Four AA cells in series power a toy. This contact ends the row: one at the plus pole, one at the minus pole, where a coil spring 4.6 mm across is soldered on.

Datum: the centre of a slot in the floor of the battery bay.

- The slot is 2.9 × 0.5 mm, through a plastic floor 1.6 mm thick. A supply wire is soldered on behind the floor.
- The floor is flat for 3.4 mm each side of the slot's centre; beyond that, its corner with the end wall has a 0.8 mm round.
- The end wall stands 0.1 to 0.2 mm behind the contact.
- The cell's axis is 7.15 mm above the floor. The bay is 15 mm deep.
- A rib starts 5.3 mm to one side of the axis.
- 2.5 A; up to 10 N along the cell.
- It must stay in place without a screw. 200,000 a year.

The contact must carry current, take solder and grip a plastic slot. Phosphor bronze strip, 0.5 mm thick to suit the slot, does all three. It is blanked flat in one stamping, with no bend, and nickel-plated against corrosion.

The plate is 10 mm wide and reaches 11 mm above the floor, so it covers the pole at 7.15 mm and stays 0.3 mm clear of the rib. The wall close behind it takes the push of the cell, so the plate needs no stiffness of its own.

It stands on a foot 5 mm wide, on the flat part of the floor. Beyond the foot its lower edge is 0.7 mm up, which clears the round in the corner.

The tag is 4.6 mm long and leaves 3 mm behind the floor for the wire. Its barbs are 3.2 mm across, so each bites 0.15 mm into the side of the slot.

The model, in FreeCAD:

```python
"""End contact. Y points up from the bay's floor, which is y = 0; z = 0 is the face toward the cell, 0.25 mm from the slot's centre."""

import math
import FreeCAD as App
import Part
from FreeCAD import Vector

CONTACT = 0.5
CONTACT_HEIGHT = 11
CONTACT_TAG = (3, 4.6)
CONTACT_BARB = 0.1
CONTACT_EAR = 5
CONTACT_FOOT = (5, 0.7)  # a contact stands on so wide a foot; beyond it, its lower edge is so far above the floor, to clear the round in the corner


def outline(points, z=0.0):
    """A closed wire through corners (x, y) or (x, y, radius)."""
    spots = [Vector(p[0], p[1], z) for p in points]
    ways = [(b - a).normalize() for a, b in zip(spots, [*spots[1:], spots[0]])]
    corners = []
    for k, point in enumerate(points):
        a, b, spot = ways[k - 1], ways[k], spots[k]
        radius = point[2] if len(point) > 2 else 0
        if radius:
            turn = a.getAngle(b)
            inward = (b - a).normalize()
            reach, rise = radius * math.tan(turn / 2), radius / math.cos(turn / 2) - radius
            corners.append((spot - a * reach, spot + inward * rise, spot + b * reach))
        else:
            corners.append((spot, spot, spot))
    edges = []
    for (start, middle, end), following in zip(corners, [*corners[1:], corners[0]]):
        if (end - start).Length > 1e-6:
            edges.append(Part.Arc(start, middle, end).toShape())
        edges.append(Part.LineSegment(end, following[0]).toShape())
    return Part.Wire(edges)


def both(points):
    """The whole outline from its half at x > 0."""
    return [*points, *((-p[0], *p[1:]) for p in points[::-1] if p[0])]


def plate(points, z0, z1):
    """A prism without draft: walls up to 3 mm, and stamped or routed sheet."""
    return Part.Face(outline(points, z0)).extrude(Vector(0, 0, z1 - z0))


def contact_outline(span):
    """A battery contact in the flat, with the barbed tag that is pressed through the floor of the bay."""
    half, (tag, long), (foot, lift) = span / 2 + CONTACT_EAR, CONTACT_TAG, CONTACT_FOOT
    return both([(tag / 2 - 0.3, -long, 0.5), (tag / 2 - 0.1, -1.6), (tag / 2 + CONTACT_BARB, -0.8), (tag / 2 - 0.1, -0.7), (tag / 2, 0), (foot / 2, 0), (foot / 2 + lift, lift), (half, lift, 0.5), (half, CONTACT_HEIGHT, 2)])


result = plate(contact_outline(0), 0, CONTACT)
Part.show(result)
```
